A lobby robot's head nods on a fixed shaft held between two steel cheeks. Measured from the middle, the cheeks' inner faces are at 16 to each side; each is 3 thick, with a reamed 10 mm hole and two 3.4 mm holes 8.5 from its centre. Ball bearings, 8 × 16 × 5, sit from 22 to 27 on both sides and carry the head. On one side a servo's clamp hub follows, from 29.5 to 36.5, with an 8 mm bore that has a flat 3.3 from its centre. The servo twists with up to 2.5 N m, and a push at the head loads the shaft with 189 N across. Cables pass 14 from its centre line. It is needed 2,000 times a year.

The shaft must locate both cheeks, space them and resist the servo. One turned piece does all three. Stainless 303 cuts freely and needs no plating on the bearing seats.

The middle is a barrel 24 mm across and 32 mm long, which sets the cheeks' distance and leaves the cables room to pass. Two M3 threads in each end, 8.5 mm from the centre, keep it from turning. Next come seats of 9.97 mm for the reamed holes. They run on to 22 mm, where their shoulders place the bearings, then step down to 8 mm journals.

One journal ends just past its bearing, at 28 mm; the other runs to 36.5 and has a milled flat for the hub. Even a round bar of 7.3 mm, the thickness left at the flat, would see only 33 MPa at 2.5 N m. The cross load adds about 5 MPa.

CAD program (CadQuery, mm):

```python
"""Tilt axle. Along z, with the servo's end up; the flat looks toward +y."""

import math
import cadquery as cq


def tan(degrees):
    return math.tan(math.radians(degrees))


PITCH = {3: 0.5, 4: 0.7, 6: 1}
CHEEK_X = 16
BARREL_D, BARREL_SCREW, AXLE_SEAT, AXLE_END, JOURNAL_FLAT = 24, 8.5, 10, 36.5, 3.3
TILT_BEARING = (8, 16, 5)
BLOCK_X = 22
COUPLING_X = 29.5


def tapped(d, thread, drilled):
    """Blind tapped hole, down from the origin, with the tap drill's point."""
    core = (d - PITCH[d]) / 2
    return turned([(0, 0), (d / 2, 0), (d / 2, -thread), (core, -thread), (core, -drilled), (0, -drilled - core * tan(31))])


def turned(profile):
    """A solid of revolution from a list of (radius, height)."""
    return cq.Workplane("XZ").polyline(profile).close().revolve(360, (0, 0), (0, 1))


AXLE_LEFT, BARREL_THREAD = BLOCK_X + TILT_BEARING[2] + 1, (6.5, 8.5)


def axle_profile(end):
    """(radius, place along the axle) from the barrel's face to one end."""
    seat, journal = AXLE_SEAT / 2 - 0.015, TILT_BEARING[0] / 2
    return [(BARREL_D / 2, CHEEK_X), (seat, CHEEK_X), (seat, BLOCK_X), (journal, BLOCK_X), (journal, end - 0.5), (journal - 0.5, end)]


axle = turned([(0, -AXLE_LEFT), *[(r, -z) for r, z in axle_profile(AXLE_LEFT)[::-1]], *axle_profile(AXLE_END), (0, AXLE_END)])
axle = axle.cut(
    cq.Workplane("XY")
    .box(10, 4, 10, centered=(True, True, False))
    .translate((0, JOURNAL_FLAT + 2, COUPLING_X))
)
for x in (BARREL_SCREW, -BARREL_SCREW):
    hole = tapped(3, *BARREL_THREAD).translate((x, 0, CHEEK_X))
    axle = axle.cut(hole).cut(hole.mirror("XY"))

result = axle
```
